- Job: press softly on a thigh through a window in a prosthesis socket when the wearer tightens a lace.
- Window: 53 mm wide and 75 mm long with round ends, in a 6 mm wall.
- Underneath: a thin flexible inner socket, curved across the window to a radius of about 70 mm at one of the socket's two windows and 62 mm at the other, and nearly straight along it.
- On top: a stiff shell, about 47 x 64 mm, is glued on and carries the lace. It must stand at least 4 mm clear of the wall, so that it can be drawn in by a few millimetres.
- Pressure: up to about 30 kPa, all day, with body warmth and sweat.
- No hard edge may reach the limb.
- 6,000 a year.

The pad has to fill the window, give by a few millimetres and keep the shell off the wall. Foam does all three, if it is closed-cell, so that it soaks up no sweat, and firm enough to give only about 3 mm, a quarter of its thickness, at 30 kPa. Soft upholstery foam would go flat. At 30 kPa its inner face of about 3,100 mm² carries roughly 90 N.

It is 12 mm thick: 6 mm pass through the wall, and nearly 6 mm are left for the lace to draw in. The outline is an oval of 54 x 74 mm, measured round the curve at mid-thickness. There the chord is 53 mm, the window's width; in length it has 0.5 mm free at each end.

A flat blank cut with a steel rule and rolled to a radius of 72 mm is enough for both windows, so no mould is needed. At the tighter one its long edges stand about 0.8 mm off the inner socket until the lace presses them down. Rolling leaves the edges pointing to the centre of the curve, so the pad narrows toward the limb and enters the window easily. Its outer face, 57 mm across, reaches 5 mm beyond the shell all round, which keeps the shell's edge on foam.

CAD program (CadQuery, mm):

```python
"""Pad."""

import math
import cadquery as cq

SIDES = (1, -1)  # the oval's two ends
PAD_W, PAD_L, PAD_T, PAD_R = 54, 74, 12, 72  # width and length round the curve at mid-thickness, thickness, radius of the inner face


def curved_oval(inner, outer, inset):
    """Part of a cylinder's wall about the line x = 0, z = -PAD_R, cut radially to the pad's outline less inset."""
    r, run, middle = PAD_W / 2 - inset, (PAD_L - PAD_W) / 2, PAD_R + PAD_T / 2
    ends = [[(way * r * math.cos(k * math.pi / 16), way * (run + r * math.sin(k * math.pi / 16))) for k in range(17)] for way in SIDES]
    wires = []
    for far in (0.8 * (PAD_R + inner), PAD_R + outer + 1):
        a, b = ([(far * math.tan(u / middle), v) for u, v in end] for end in ends)
        outline = (
            cq.Workplane("XY", origin=(0, 0, far - PAD_R))
            .moveTo(*a[0])
            .spline(a[1:], includeCurrent=True)
            .lineTo(*b[0])
            .spline(b[1:], includeCurrent=True)
            .close()
        )
        wires.append(outline.val())
    wall = (
        cq.Workplane("XZ", origin=(0, 0, -PAD_R))
        .circle(PAD_R + outer)
        .circle(PAD_R + inner)
        .extrude(PAD_L, both=True)
    )
    return cq.Workplane(obj=cq.Solid.makeLoft(wires, True)).intersect(wall)


pad = curved_oval(0, PAD_T, 0)

result = pad
```
